Dry grinding covers this machine in abrasive dust. Its cross slide moves 230 mm by hand along an oiled, scraped iron vee way, and grit must not get under it. Design the wiper for each end of the slide on that way.

Take the middle of the vee's crest as datum. The crest is 6 mm wide, its flanks fall at 45°, and flat shoulders lie 18 mm below it. The slide's end face is 50 mm wide and has two M4 threads, 17 mm to each side and 4 mm above the crest. The slide's side wall overhangs the wiper's outer end, with its underside 13 mm above the crest. A 1.5 mm steel plate on the outside presses the wiper against the end face.

There is no load beyond the drag of wiping, which must stay light and must not mark the way. Two per machine make 400 a year.

Felt suits this job: it gives way to the scraped surface, soaks up oil from it and is itself too soft to scratch it. The blade is 3 mm thick and is cut by laser, which needs no cutting die.

Its lower edge copies the way with no gap, with a 6 mm flat on the crest and 45° flanks, because any opening there would let grit through. The two feet end 17 mm below the crest, 1 mm above the shoulders, so the blade seats on the vee and not on its feet.

The outline is 48 x 29 mm. That keeps it 1 mm inside the end face on each side and 1 mm below the slide's overhang.

Two 4.5 mm holes take the M4 screws. Their play of 0.5 mm lets the fitter press the blade down on the vee before tightening.

CAD program (CadQuery, mm):

```python
"""Vee wiper. The origin is midway between the ends of its feet, 17 mm below the vee's crest; y points up, and z away from the slide's end face."""

import cadquery as cq

WAY_W = 50
WAY_Z = 705
VEE_H = 20
VEE_WAY = [(WAY_W / 2, WAY_Z - 1), (VEE_H + 1, WAY_Z - 1), (3, WAY_Z + VEE_H - 3)]  # half of its section
WIPER_T, WIPER_H, WIPER_HOLES = 3, 29, [(-17, 21), (17, 21)]


def mirrored(half, middle=0):
    """The corners of a symmetric outline, from those of one half."""
    return [(middle + s * u, v) for s in (1, -1) for u, v in half[::s]]


CLEAR = {4: 4.5, 5: 5.5, 6: 6.6, 8: 9, 10: 11, 12: 13.5}
thickness = WIPER_T

vee = (
    cq.Workplane("XY")
    .polyline(mirrored([(x, z - WAY_Z) for x, z in VEE_WAY[:0:-1]] + [(VEE_WAY[1][0], -5)]))
    .close()
    .extrude(thickness)
)

blade = (
    cq.Workplane("XY")
    .box(WAY_W - 2, WIPER_H, thickness, centered=(True, False, False))
    .cut(vee)
)

holes = cq.Workplane("XY").pushPoints(WIPER_HOLES).circle(CLEAR[4] / 2).extrude(thickness)

result = blade.cut(holes)
```
